- **Job:** covers the battery of a hand-launched drone. It is lifted off by hand before every flight and must stay on at 30 m/s, where suction pulls with about 6 N.
- **Datum:** nose tip; mm behind it, sideways from the centreline, and up from the body's mid plane.
- **Opening:** at its ledge, height 14, an arc of radius 73.1 about a point 114 back, then straight sides to 132 back. The side walls open upward by 1.5 degrees; the rear one is upright.
- **Outside:** flush with the body, whose crown is 31 high at 54 back, 36 at 81, 40 at 113 and 41 at 132.
- **Finger notch:** in the body's top, behind the middle of the opening's rear edge: a half circle of radius 10, 7 deep, from which a finger reaches under the hatch.
- **Ledge:** carries magnets of 5 x 2 mm at 68 back, ±42, and 120 back, ±64.
- **Beneath it:** pack and strap, 98 wide, from 91.5 to 130.5 back, up to 27.5 high; leads up to 27 high ahead of them.
- **Label:** round, 20 mm, at 94 back.
- **Yearly need:** 1,500.

The hatch is moulded in the same foam as the body, so that it is light and its surface runs on from its surroundings. Its sides narrow downward by 1.5 degrees like the opening, which guides it in and leaves about 0.5 mm at the sides.

Four magnets hold it: 6 N of suction is 1.5 N for each pair. They sit in 5.1 mm pockets in the underside, backed by bosses 11.4 mm across, and touch their partners when the hatch rests on the ledge. There is no latch to break or to clog with grass.

The inside is hollowed to a top skin of about 3.5 mm, which clears strap and leads. A rim about 3.7 mm thick stands on the ledge. At the rear it is left open over 113 mm, because the strap ends less than 2 mm from the opening's edge and a rim would hit it.

A flat land, 21 mm wide and 0.3 mm deep, takes the label.

CAD program (CadQuery, mm):

```python
"""Battery hatch."""

import cadquery as cq
from math import cos, pi, radians, sin, tan

FOAM_WALL = 3.2
WEB = 3.2
WEB_DRAFT = 0.6
POD_ROWS = [(-0.5, 1.5, 1.2, -1.2, 2, 0.3, 0.3, 0), (-6, 14, 7, -6.5, 2, 1, 1, 0), (-14, 30, 13, -12, 2.1, 2, 2, 0), (-30, 50, 21, -19, 2.3, 3, 3, 0),
            (-54, 70, 29.5, -26.5, 2.7, 3, 3, 0), (-81, 84, 36, -32.5, 3, 3, 3, 0), (-113, 87, 40, -37, 3.4, 9, 8, 2), (-145, 85, 42, -39.5, 3.8, 16, 12, 6),
            (-178, 80, 42.5, -39.9, 4, 19, 14, 8), (-210, 74, 42, -39.9, 4, 19, 15, 8), (-245, 73, 41, -39.8, 3.9, 17, 15, 8), (-280, 75, 38, -38, 3.8, 14, 13, 8),
            (-306, 74, 34, -34, 3.6, 12, 12, 9), (-328, 69, 26, -27, 3.2, 10, 10, 10), (-346, 63, 16, -17, 2.9, 6, 6, 10), (-362, 55, 8, -8.5, 2.7, 3, 3, 9),
            (-376, 46, 2.5, -2.5, 2.6, 1, 1, 8)]
POD_POINTS = 9
KEEL, KEEL_END = 8, -81  # the crease along the top of the nose: the slope of its flanks, and where it has run out
BOND = 0.1  # glue gap, on a diameter
DECK_FRONT = -132
LEDGE = 14
HATCH_R, HATCH_Y, HATCH_GAP = 73, -114, 0.5
HATCH_MAGNETS = [(42, -68), (64, -120)]
MAGNET_D, MAGNET_T = 5, 2
SPOT_D = 20
BATTERY_SPOT = -94
SPOT_SINK = 0.3
FOAM_DRAFT = 1.5
BATTERY_BAY = (-56.5, 56.5, -131, -91.5)


def pairs(points):
    return [(side * x, y) for x, y in points for side in (1, -1)]


def peg(at, d, start, end, draft=0):
    """A round pin or hole from start to end, narrowing by its draft."""
    return cq.Workplane("XY", origin=(*at, start)).circle(d / 2).extrude(end - start, taper=draft)


def bspline(poles):
    """A cubic B-spline with even knots, drawn through its points at the knots."""
    p = [cq.Vector(*pole) for pole in poles]
    points = [p[0], (p[1] * 3 + p[2] * 7 + p[3] * 2) * (1 / 12),
              *((a + b * 4 + c) * (1 / 6) for a, b, c in zip(p[2:-4], p[3:-3], p[4:-2])),
              (p[-2] * 3 + p[-3] * 7 + p[-4] * 2) * (1 / 12), p[-1]]
    tangents = [(p[1] - p[0]) * 3, (p[-1] - p[-2]) * 3]
    return cq.Edge.makeSpline(points, tangents=tangents, parameters=[float(k) for k in range(len(points))], scale=False)


def pod_section(y, width, top, belly, full, foot_up, foot_down, blend):
    """The pod across y: a full crown and belly, whose walls run out into the wing."""
    def quarter(high, foot, way):
        turns = [pi / 2 * k / POD_POINTS for k in range(1, POD_POINTS)]
        reach = [(abs(cos(t)) ** full + abs(sin(t)) ** full) ** (-1 / full) for t in turns]
        crown = [(width * r * sin(t), foot + (high - foot) * r * cos(t)) for t, r in zip(turns, reach)]
        return [(x, way * z) for x, z in (*crown, (width + blend * 0.15, foot), (width + blend, foot * 0.75), (width + blend * 1.3, foot * 0.35))]

    def keeled(x, z):
        return x, z + tan(radians(KEEL)) * max(1 - (y / KEEL_END) ** 4, 0) * width / 4 * max(1 - 2 * x / width, 0) ** 2

    half = [*quarter(-belly, foot_down, -1), *(keeled(*p) for p in (*reversed(quarter(top, foot_up, 1)), (width / 40, top)))]
    half = [(half[0][0] / 2, belly), *half]
    poles = [(x, y, z) for x, z in ((0, belly), *half, keeled(0, top), *((-x, z) for x, z in reversed(half)), (0, belly))]
    return cq.Wire.assembleEdges([bspline(poles)])


def pod():
    return cq.Solid.makeLoft([pod_section(*row) for row in POD_ROWS])


def pod_inside(wall):
    """The pod less its wall, which is drawn thicker where the skin lies aslant."""
    rows = []
    for y, width, top, belly, full, foot_up, foot_down, blend in POD_ROWS[2:-1]:
        slant = wall * (1 + 0.3 * max(1.4 + y / 55, (-y - 290) / 40, 0))
        rows.append((y, width - 1.15 * slant ** 3 / wall ** 2, top - slant, belly + slant, full, max(foot_up - wall, foot_up / 2), max(foot_down - wall, foot_down / 2), blend))
    return cq.Solid.makeLoft([pod_section(*row) for row in rows])


def on_pod(x, y):
    """The plane that touches the top of the pod there."""
    body = pod()
    line = cq.Edge.makeLine(cq.Vector(x, y, 0), cq.Vector(x, y, 100))
    point = max((v.Center() for v in line.intersect(body).Vertices()), key=lambda p: p.z)
    skin = max(body.Faces(), key=lambda f: f.Area())
    normal = skin.normalAt(point)
    return cq.Plane(point, cq.Vector(0, 1, 0).cross(normal), normal)


def boss(at, d, top, way=-1):
    return peg(at, d, top, 45 * way, -WEB_DRAFT)


def hatch_space(gap, floor=LEDGE):
    """The battery hatch's outline, narrowing down to its ledge."""
    top = 45
    r = HATCH_R + gap + 0.4
    rear = DECK_FRONT + HATCH_GAP - gap
    return (
        cq.Workplane("XY", origin=(0, 0, top))
        .moveTo(r, HATCH_Y)
        .threePointArc((0, HATCH_Y + r), (-r, HATCH_Y))
        .lineTo(-r, rear)
        .lineTo(r, rear)
        .close()
        .extrude(floor - top, taper=FOAM_DRAFT)
    )


def spot(y):
    """The flat land of a round label."""
    return cq.Workplane(on_pod(0, y)).workplane(offset=-SPOT_SINK)


def hatch_pockets():
    """Hollow inside its rim, and open at the rear, where the battery stands close to the deck."""
    x0, x1 = BATTERY_BAY[:2]
    opening = (
        cq.Workplane("XY", origin=(x0, DECK_FRONT - 1, LEDGE - 1))
        .box(x1 - x0, HATCH_Y - DECK_FRONT + 1, 45 - LEDGE + 1, centered=False)
    )
    room = (
        hatch_space(-WEB - 0.5, LEDGE - 1)
        .union(opening)
        .intersect(cq.Workplane(obj=pod_inside(FOAM_WALL + SPOT_SINK)))
    )
    for at in pairs(HATCH_MAGNETS):
        room = room.cut(boss(at, MAGNET_D + 2 * WEB, LEDGE - 2, 1))
    return [room, *(peg(at, MAGNET_D + BOND, LEDGE - 1, LEDGE + MAGNET_T) for at in pairs(HATCH_MAGNETS))]


def make_battery_hatch():
    hatch = cq.Workplane(obj=pod()).intersect(hatch_space(0))
    for pocket in hatch_pockets():
        hatch = hatch.cut(pocket)
    return hatch.cut(spot(BATTERY_SPOT).circle((SPOT_D + 1) / 2).extrude(3))


result = make_battery_hatch()
```
